A robot vacuum's side brush flicks dirt out of corners. This piece joins the brush's hub core to its bristles. Heights are above the floor, radii from the brush's axis.

- Core: PA6, round, 14.5 mm in diameter, z 8.5 to 16.5, with a 15.9 mm ridge from z 11.5 to 13.
- Bristles: three flat nylon bundles, 3.6 x 1.4 mm and 40 mm long. Their ends must sweep a radius of 70 mm and press on the floor.
- The robot's rim is only 26 mm from the axis, so the piece strikes walls and chair legs at 150 rpm.
- Above it is a shallow hollow, z 17.5 at the axis and z 11 at radius 39.5. Over the hub it has a 24.5 mm opening, with its edge at z 16.9.
- Stall torque 0.08 N m.
- It must not mark furniture.
- 100,000 a year.

Anything rigid that reaches past the rim would break or scratch, so the arms are soft: TPU, moulded directly over the core and the three bundles. That also saves gluing bristles. The grade has to bond to PA6, because the core is round. The load on the bond is small: 0.08 N m at 7.25 mm is 11 N over some 300 mm². The core's ridge stops the ring from sliding off.

The ring is 22 mm across and ends at z 16.5, 0.4 mm below the opening's edge, which it would clear even if pushed up. Three arms, 5.6 mm wide and about 3 mm thick, run out to radius 38. From radius 20 they droop by 23 degrees. On that line a straight bristle would end well below the floor, so the floor bends it and its end lies flat and sweeps.

Each arm grips its bundle over 6 mm, with 1 mm of TPU on either side. In the last millimetre the slot opens to 3.8 mm, leaving cheeks beside the bristles.

The part in build123d (millimetres):

```python
"""Brush arms."""

import math
from functools import cache
from build123d import *

HUB_D, HUB_TOP, CORE_D, CORE_Z, BRUSH_SQUARE = 22, 16.5, 14.5, 8.5, 8
ARM_KNEE, ARM_R, TUFT_ROOT, TUFT_R, TUFT_T, DROOP = (20, 12.7), 38, 31, 70, 1.4, 23


def rect(x0, x1, y0, y1, r=0):
    with BuildSketch() as s:
        with Locations(((x0 + x1) / 2, (y0 + y1) / 2)):
            RectangleRounded(abs(x1 - x0), abs(y1 - y0), r) if r else Rectangle(abs(x1 - x0), abs(y1 - y0))
    return s.sketch


def outline(*points, r=0):
    """A closed outline; a point marked "via" lies on an arc between its neighbours. r rounds all corners."""
    edges, ring = [], [*points, points[0]]
    for k, p in enumerate(points):
        if len(p) == 3:
            edges.append(Edge.make_three_point_arc(ring[k - 1], p[:2], ring[k + 1]))
        elif len(ring[k + 1]) == 2:
            edges.append(Edge.make_line(p, ring[k + 1]))
    face = Face(Wire(edges))
    face = face if face.normal_at().Z > 0 else -face
    return face.fillet_2d(r, face.vertices()) if r else face


def prism(sketch, z0, z1, draft=0.0):
    """The sketch at z0, carried to z1; it narrows on the way by the draft, or widens if that is negative."""
    solids = []
    for face in sketch.faces():
        solid = Solid.extrude(Pos(0, 0, z0) * face, (0, 0, z1 - z0))
        walls = [f for f in solid.faces() if abs(f.normal_at().Z) < 0.5]
        solids.append(solid.draft(walls, Plane((0, 0, z0), z_dir=(0, 0, z1 - z0)), draft) if draft else solid)
    return solids[0] if len(solids) == 1 else Part(solids)


def across(face, x0, x1):
    """An outline in (y, z), carried from x0 to x1."""
    return Plane.YZ * prism(face, x0, x1)


def turned(*profile, arc=360, middle=0):
    """A profile in (r, z), revolved about z; a part of a turn is centred on the direction middle, in degrees from -y toward +x."""
    return Solid.revolve((Plane.XZ * outline(*profile)).rotate(Axis.Z, middle - 90 - arc / 2 if arc < 360 else 90), arc, Axis.Z)


def cut(*tools):
    add(list(tools), mode=Mode.SUBTRACT)


def join(*shapes):
    add(list(shapes))


def keep(shape):
    add(shape, mode=Mode.INTERSECT)


def block(x0, x1, y0, y1, z0, z1):
    return Solid.make_box(abs(x1 - x0), abs(y1 - y0), abs(z1 - z0), Plane((min(x0, x1), min(y0, y1), min(z0, z1))))


def square(flats):
    return rect(-flats / 2, flats / 2, -flats / 2, flats / 2, 1.1)


CATCH_Z = (11.6, 13.1)


def catch_windows():
    """The openings through which the mould forms the undersides of the four catches."""
    return [Rot(0, 0, 90 * k) * block(-2.4, 2.4, BRUSH_SQUARE / 2 - 0.45, BRUSH_SQUARE / 2 + 1.2, CORE_Z - 1, CATCH_Z[0]) for k in range(4)]


@cache
def make_brush_core():
    half = BRUSH_SQUARE / 2
    with BuildPart() as p:
        add(turned((0, CORE_Z), (CORE_D / 2 - 0.4, CORE_Z), (CORE_D / 2, CORE_Z + 0.5), (CORE_D / 2, CORE_Z + 3), (CORE_D / 2 + 0.7, CORE_Z + 3), (CORE_D / 2 + 0.7, CORE_Z + 4.5), (CORE_D / 2, CORE_Z + 4.5), (CORE_D / 2 - 0.1, HUB_TOP), (0, HUB_TOP)))
        cut(prism(square(BRUSH_SQUARE + 0.06), CORE_Z + 1.2, HUB_TOP + 1, -0.55))
        join(*[Rot(0, 0, 90 * k) * across(outline((half - 0.35, CATCH_Z[0]), (half + 0.3, CATCH_Z[0]), (half + 0.3, CATCH_Z[1]), (half - 0.35, CATCH_Z[0] + 0.5)), -2, 2) for k in range(4)])
        cut(*catch_windows())
    return p.part


def arm_z(r):
    return ARM_KNEE[1] - (r - ARM_KNEE[0]) * math.tan(math.radians(DROOP))


TUFT_SEATS = [Rot(0, 0, 120 * k) for k in range(3)]


def make_tuft(bent=True):  # a bundle of bristles as four strands, drawn as it lies at work
    """Straight, it would reach 9 mm below the floor, which bends it until its end lies flat."""
    a, held, lying = math.radians(DROOP), ARM_R + 1, TUFT_T / 2 + 0.05
    r = (arm_z(held) - lying) / (1 - math.cos(a))
    along = lambda x, d: (x + d * math.sin(a), arm_z(x) + d * math.cos(a))
    bow = lambda angle, d: (held + r * math.sin(a) - (r - d) * math.sin(angle), lying + r - (r - d) * math.cos(angle))
    edge = lambda d: [along(TUFT_ROOT, d), *([bow(a, d), (*bow(a / 2, d), "via"), bow(0, d), (TUFT_R, lying + d)] if bent else [along(TUFT_R, d)])]
    with BuildPart() as p:
        add(Plane.XZ * prism(outline(*edge(TUFT_T / 2), *edge(-TUFT_T / 2)[::-1]), -4, 4))
        keep(prism(outline((0, -1.8), (held, -1.8), (TUFT_R, -3.2), (TUFT_R, 3.2), (held, 1.8), (0, 1.8)), -20, 20))
        cut(*[prism(outline((TUFT_R - 14, y * 0.8), (TUFT_R + 1, y - 0.2), (TUFT_R + 1, y + 0.2)), -20, 20) for y in (-1.6, 0, 1.6)])
    return p.part


knee, z = ARM_KNEE
side = outline((9, z + 2.2), (knee - 3, z + 1.95, "via"), (knee + 4, arm_z(knee + 4) + 1.6), (ARM_R, arm_z(ARM_R) + 1.6), (ARM_R, arm_z(ARM_R) - 1.6), (knee + 4, arm_z(knee + 4) - 1.6), (knee - 3, z - 1.05, "via"), (9, z - 0.8))
with BuildPart() as p:
    add(turned((CORE_D / 2 - 1, CORE_Z + 1.5), (HUB_D / 2 - 1.6, CORE_Z + 1.5), (HUB_D / 2 - 0.5, CORE_Z + 2, "via"), (HUB_D / 2, CORE_Z + 3.1), (HUB_D / 2 - 0.1, HUB_TOP), (CORE_D / 2 - 1, HUB_TOP)))
    join(*[Rot(0, 0, 120 * k) * (Plane.XZ * prism(side, -2.8, 2.8)) for k in range(3)])
    cut(*[seat * block(ARM_R - 1, ARM_R + 1, -1.9, 1.9, 0, HUB_TOP) for seat in TUFT_SEATS])  # cheeks beside the bristles
    cut(make_brush_core(), *[seat * make_tuft() for seat in TUFT_SEATS])

result = p.part
```
